This part carries a mower's cutter motor, 42 mm across and 48 mm long with its shaft down, and slides 40 mm vertically to set the cutting height, with 0.6 kg in all to lift; 30,000 a year. Zero is the motor's lower face, with x forward from its shaft: three M3 screws hold the motor on a 25 mm circle round its 11.8 mm boss, 2 mm high, its 4 mm lead rises from its top and runs forward at +62, fixed 8 mm rods stand at x −17, y ±36, with stops at +89, and a cam turning about x −48 drives the part by a helical lip, 3.5 mm thick, 16.2 to 20.5 mm from the cam's axis, climbing 48 mm a turn, its top at +57 in the highest setting. The lower end passes a 56.6 mm hole into wet grass, where a blade guard, screwed on at −14.2 on a 19 mm radius, squeezes a bellows bead of 24.3 mm radius against it at −11.8, and the motor needs air round it.

Sliding without jamming decides the shape. The lip pushes 13 mm behind the rods and the weight hangs 17 mm ahead of them, so the guides must resist tipping. With bushes 30 mm long and a friction of 0.3, lifting 6 N takes about 11 N.

The right bush is round, 8.2 mm, and reamed. The left is a slot with 0.9 mm of play to each side, so the rods' spacing may stray. Two ribs, 2.8 mm thick and 25 mm deep, tie each bush to the cup.

Two round-nosed fingers grip the lip from above and below with 0.3 mm of play, so the cam drives both ways.

The bore leaves 1.5 mm of air round the motor. An O-ring groove under the motor's face keeps water out, and the foot is a plain ring that presses the bead.

Glass-filled nylon is stiff and bears the motor's heat. It is injection moulded, with one slide between the fingers.

CAD program (CadQuery, mm):

```python
"""Motor cup.

x runs forward from the motor's shaft, and z up from the lawn at the highest setting: the motor's lower face, the brief's zero, lies at z = 96.
DISC_X and KNOB_X are the places of the shaft and the cam from the mower's drive axle; only their difference counts here.
"""

import math
import cadquery as cq

WALL, DRAFT = 3.5, 1
PILOT = 2.8
BOSS_D = 7.4
RING_GROOVE = (1.9, 1.15)
DISC_X = -82
CUT_HIGH = 60
CUT_LOW = 20
CUTTER_D = 42
CUTTER_Z = 96
CUTTER_PCD = 25
CUTTER_RING = 32
GUARD_Z = 81.8
GUARD_SCREW_R = 19
CUP_R, CUP_ARM_Z, CUP_FRONT, CUP_TOP = 26.4, 155, 164, 180
BEAD_SET = 2.4
CUP_FOOT = GUARD_Z + BEAD_SET
ROD_D = 8
ROD_AT = (-17, 36)
BUSH_D = 8.2
BUSH_L = 30
SLOT_PLAY = 0.9
KNOB_X = -130
KNOB_TURN = 300
CAM_LIP = 3.5
FINGER_R, FINGER_TIP, FINGER_PLAY = 1.75, 17.6, 0.3  # FINGER_TIP: from the cam's axis
CAM_LEAD = (CUT_HIGH - CUT_LOW) * 360 / KNOB_TURN
FINGER_RISE = FINGER_R * math.hypot(1, CAM_LEAD / (2 * math.pi * FINGER_TIP)) + 0.05  # of a finger's middle over the lip
LOWER_FINGER_Z = CUP_ARM_Z - 2 * FINGER_RISE - CAM_LIP - FINGER_PLAY


def lean(height, draft=DRAFT):
    return abs(height) * math.tan(math.radians(draft))


def drafted(x0, x1, half, z0, z1, draft=DRAFT):
    """A block from x0 to x1 and half to each side at z0, narrowing toward z1."""
    plane = cq.Plane(origin=((x0 + x1) / 2, 0, z0), xDir=(1, 0, 0), normal=(0, 0, math.copysign(1, z1 - z0)))
    return cq.Workplane(plane).rect(x1 - x0, 2 * half).extrude(abs(z1 - z0), taper=draft)


def turned(*points):
    """A half section of points (r, z), revolved about z."""
    return cq.Workplane("XZ").polyline(points).close().revolve(360, (0, 0, 0), (0, 1, 0))


def peg(d, z0, z1, draft=0.6):
    """A boss or a core pin, d across at z0 and narrowing toward z1."""
    return turned((0, z0), (d / 2, z0), (d / 2 - lean(z1 - z0, draft), z1), (0, z1))


def pilot_hole(z0, z1, d=PILOT):
    """The hole for a screw for plastics, with its lead-in at z0."""
    way = math.copysign(1, z1 - z0)
    return turned((0, z0), (d / 2 + 0.45, z0), (d / 2 + 0.05, z0 + way * 0.6), (d / 2 + 0.05 - lean(z1 - z0, 0.55), z1), (0, z1))


def rib(x0, x1, t, z0, z1):
    """A rib along x, t thick at its root z0."""
    return drafted(x0, x1, t / 2, z0, z1, draft=0.6)


def both_sides(x, y):
    return [(x, -y), (x, y)]


def guide_slot(at, *levels):
    """A solid through the slot's outline at levels of (z, inset)."""
    wires = []
    for z, inset in levels:
        x, y, r = BUSH_D / 2 + 0.05 - inset, ROD_D / 2 + SLOT_PLAY - inset, ROD_D / 2 - inset
        wires.append(
            cq.Workplane("XY", origin=(*at, z))
            .moveTo(x, r - y)
            .lineTo(x, y - r)
            .tangentArcPoint((-r, r))
            .lineTo(r - x, y)
            .tangentArcPoint((-r, -r))
            .lineTo(-x, r - y)
            .tangentArcPoint((r, -r))
            .lineTo(x - r, -y)
            .tangentArcPoint((r, r))
            .close()
            .val()
        )
    return cq.Workplane(obj=cq.Solid.makeLoft(wires, True))


floor, inner = CUTTER_Z - WALL, CUTTER_D / 2 + 1.5
rod_r, rod_angle = math.hypot(*ROD_AT), math.degrees(math.atan2(ROD_AT[1], ROD_AT[0]))
(right, left), r, top = both_sides(*ROD_AT), BUSH_D / 2, CUP_ARM_Z + BUSH_L

cup = turned((6, CUTTER_Z), (inner, CUTTER_Z), (inner + 1.1, CUP_TOP), (CUP_R - 0.3, CUP_TOP), (CUP_R, CUP_ARM_Z), (CUP_R - 0.8, CUP_FOOT), (inner + 0.2, CUP_FOOT),
             (inner, floor), (6, floor))
cup = cup.cut(drafted(6, 2 * CUP_R, 2 * CUP_R, CUP_TOP + 1, CUP_FRONT))

screws = cq.Workplane("XY").polarArray(GUARD_SCREW_R, 0, 360, 3)
boss = peg(BOSS_D - 0.2, floor + 1, GUARD_Z).union(rib(0, 4.6, 5.5, floor + 1, CUP_FOOT))
pilot = pilot_hole(GUARD_Z, floor + 0.6)
cup = cup.union(screws.eachpoint(lambda loc: boss.val().moved(loc)))
cup = cup.cut(screws.eachpoint(lambda loc: pilot.val().moved(loc)))

# the groove of the face seal
width, depth = RING_GROOVE
cup = cup.cut(cq.Workplane("XY", origin=(0, 0, CUTTER_Z - depth)).circle(CUTTER_RING / 2 + width).circle(CUTTER_RING / 2).extrude(depth))
cup = cup.cut(cq.Workplane("XY", origin=(0, 0, floor)).polarArray(CUTTER_PCD / 2, 60, 360, 3).circle(3.4 / 2).extrude(WALL))

# Two deep ribs box each bush to the cup. The right bush guides; the left is a slot, so the rods' pitch may stray.
for angle in (rod_angle, -rod_angle):
    for y in (-5.2, 5.2):
        cup = cup.union(rib(inner + 1.5, rod_r, 2.8, CUP_ARM_Z, CUP_TOP).translate((0, y, 0)).rotate((0, 0, 0), (0, 0, 1), angle))
cup = cup.union(peg(ROD_D + 6, CUP_ARM_Z, top).translate((*right, 0)))
cup = cup.cut(turned((0, CUP_ARM_Z), (r + 0.5, CUP_ARM_Z), (r, CUP_ARM_Z + 0.5), (r, top), (0, top)).translate((*right, 0)))
cup = cup.union(guide_slot(left, (CUP_ARM_Z, -3), (top, -3 + lean(BUSH_L, 0.6))))
cup = cup.cut(guide_slot(left, (CUP_ARM_Z, -0.5), (CUP_ARM_Z + 0.5, 0), (top, -0.28)))

# the fork over and under the cam's lip, and the notch for the motor's lead
finger_x = KNOB_X - DISC_X + FINGER_TIP
for nose, tail, nose_end in ((CUP_ARM_Z - FINGER_R, CUP_FRONT - 1, "<Y"), (LOWER_FINGER_Z + FINGER_R, LOWER_FINGER_Z - 3, ">Y")):
    finger = (
        cq.Sketch()
        .polygon([(0.15 - FINGER_R, tail), (FINGER_R - 0.15, tail), (FINGER_R, nose), (-FINGER_R, nose), (0.15 - FINGER_R, tail)])
        .vertices(nose_end)
        .fillet(FINGER_R - 0.1)
        .reset()
    )
    cup = cup.union(cq.Workplane("YZ", origin=(finger_x, 0, 0)).placeSketch(finger).extrude(-inner - 2 - finger_x))
cup = cup.cut(drafted(inner - 2, CUP_R + 2, 6, CUP_FRONT + 1, CUP_ARM_Z))

result = cup
```
